This part is the fixed gear and the outer barrel of a 5:1 planetary gearbox; 3,000 a year. Distances run from its front face.
- Three planets: 27 teeth, module 0.6, 20 degrees, 9 mm wide, centred at 17 mm, on a 13.5 mm orbit. Play per mesh 0.04 mm, half of it from this part.
- Output flange in front: spigot 47.97 mm, 10 mm long; eight M2.5 threads at 26.5 mm radius, the first at 22.5 degrees; a 3 mm dowel at 27 mm radius and 90 degrees stands out 4 mm.
- Motor behind, joint at 35 mm: stepped spigot with an O-ring in a 46 mm bore from 22.5 to 26 mm, then 52 mm; four radial M4 threads at 29.5 mm, every 90 degrees from 0.
- Peak load 210 N at each planet. The joint to the flange passes 16 Nm.
- Outside diameter at most 66 mm. Grease inside, splashes outside.

The planets' pitch circle reaches 13.5 + 8.1 = 21.6 mm, so the ring has 72 teeth. At 210 N the hollow flanks see about 450 MPa. That allows 42CrMo4 tube bought hardened and tempered, turned, drilled and broached last, with no quench to distort the teeth.

The broach needs a free way through. The root circle is 44.7 mm, and the bores of 48, 46 and 52 mm all clear it. The teeth are 10 mm long, so a 9 mm planet always runs on full width.

Outside is 60 mm. The eight screws enter from the motor's end, in 5 mm pockets 15 mm deep, and clamp on metal beside the teeth. The pockets leave 1.0 mm to the outside and as much to the 46 mm bore. The dowel hole slips by 0.02 mm, so the ring can be put on by hand while the planets are felt into mesh. Four countersinks sink the M4 heads into the barrel.

The part in FreeCAD (millimetres):

```python
"""Ring housing."""

from math import acos, cos, degrees, pi, radians, sin, tan

import FreeCAD as App
import Part
from FreeCAD import Vector

QUARTERS = (0, 90, 180, 270)
X_RING = 12
X_FRONT = 47
RING_L = X_FRONT - X_RING
PIN_FIT = 0.02  # a pin's reamed hole is so much under size where it is pressed, and over size where it slips
CLEAR = {1.6: 1.8, 2: 2.4, 2.5: 2.9, 3: 3.4, 4: 4.3}
MODULE, PRESSURE_ANGLE, THINNED = 0.6, 20, 0.02  # 0.04 of play a mesh: 10 arcminutes at the output
RING_TEETH = 72
X_MESH = 29
RING_W = 10
X_TEETH = X_MESH - RING_W / 2
RING_TIP = MODULE * (RING_TEETH - 2)
BARREL_D = 60
FLANGE_SEAT = 48
RING_SCREW_R = 26.5
RING_SCREW_COUNT = 8
X_RING_SCREW = 32
RING_POCKET = 5
DOWEL_D = 3
DOWEL_AT = (0, 27)
DOWEL_HOLE = 5.5
SEAT_D, SEAL_SEAT, X_STEP = 52, 46, 38
X_BARREL_SCREW, BARREL_SCREW_R, SUNK_HEAD = 41.5, 29.8, 8.96
# outside and inside, as corners (diameter, z, chamfer)
RING = (
    [(BARREL_D, 0, 0.3), (BARREL_D, RING_L, 0.3)],
    [(FLANGE_SEAT, 0, 0.5), (FLANGE_SEAT, X_TEETH - X_RING, 0),
     (RING_TIP, X_TEETH - X_RING, 0.4), (RING_TIP, X_TEETH - X_RING + RING_W, 0.4),
     (SEAL_SEAT, X_TEETH - X_RING + RING_W, 0), (SEAL_SEAT, X_STEP - X_RING, 0.5),
     (SEAT_D, X_STEP - X_RING, 0), (SEAT_D, RING_L, 0.6)])


def polar(r, angle, z=0):
    return Vector(r * cos(radians(angle)), r * sin(radians(angle)), z)


def half_section(outside, inside):
    """The face that is revolved about z to give a turned shape."""
    ring = outside + inside[::-1]
    corners = [Vector(d / 2, 0, z) for d, z, _ in ring]
    points = []
    for i, here in enumerate(corners):
        chamfer = ring[i][2]
        if chamfer:
            for other in (corners[i - 1], corners[(i + 1) % len(corners)]):
                along = other - here
                points.append(here + along * (chamfer / along.Length))
        else:
            points.append(here)
    return Part.Face(Part.makePolygon(points + points[:1]))


def flank(teeth, root, tip, thinned):
    """Points (radius, angle from the tooth's middle) up one involute flank."""
    pitch = MODULE * teeth / 2
    base = pitch * cos(radians(PRESSURE_ANGLE))

    def involute(r):
        return tan(acos(base / r)) - acos(base / r)

    return [(r, degrees((pi * MODULE / 2 - thinned) / (2 * pitch) + involute(pitch) - involute(r)))
            for r in (root, pitch, tip)]


def gear(teeth):
    """The toothed hole of a ring gear with a gap on +x."""
    pitch = MODULE * teeth / 2
    side = flank(teeth, pitch - 1.2 * MODULE, pitch + 1.25 * MODULE, -THINNED)
    edges = []
    for k in range(teeth):
        middle, following = 360 * k / teeth, 360 * (k + 1) / teeth
        rising, falling = ([polar(r, middle + hand * angle) for r, angle in side] for hand in (-1, 1))
        edges += [
            Part.Arc(*rising).toShape(),
            Part.makeLine(rising[-1], falling[-1]),
            Part.Arc(*falling[::-1]).toShape(),
            Part.makeLine(falling[0], polar(side[0][0], following - side[0][1])),
        ]
    return Part.Face(Part.Wire(edges))


RING_SCREWS = [polar(RING_SCREW_R, 360 * (k + 0.5) / RING_SCREW_COUNT) for k in range(RING_SCREW_COUNT)]

part = half_section(*RING).revolve(Vector(0, 0, 0), Vector(0, 0, 1), 360)

holes = []
# countersunk barrel screws, started 1 mm outside the barrel
sink_r = SUNK_HEAD / 2 + BARREL_D / 2 - BARREL_SCREW_R + 1
for angle in QUARTERS:
    start = polar(BARREL_D / 2 + 1, angle, X_BARREL_SCREW - X_RING)
    inward = polar(-1, angle)
    drill = Part.makeCylinder(CLEAR[4] / 2, 5 + 1, start, inward)
    holes.append(drill.fuse(Part.makeCone(sink_r, 0, sink_r, start, inward)))

# counterbored ring screws
for at in RING_SCREWS:
    drill = Part.makeCylinder(CLEAR[2.5] / 2, RING_L, at)
    pocket = Part.makeCylinder(RING_POCKET / 2, X_FRONT - X_RING_SCREW, at + Vector(0, 0, X_RING_SCREW - X_RING))
    holes.append(drill.fuse(pocket))

# dowel hole
holes.append(Part.makeCylinder((DOWEL_D + PIN_FIT) / 2, DOWEL_HOLE, Vector(*DOWEL_AT, 0)))

part = part.cut(holes)
part = part.cut(gear(RING_TEETH).extrude(Vector(0, 0, RING_L)))

result = part.removeSplitter()
Part.show(result)
```
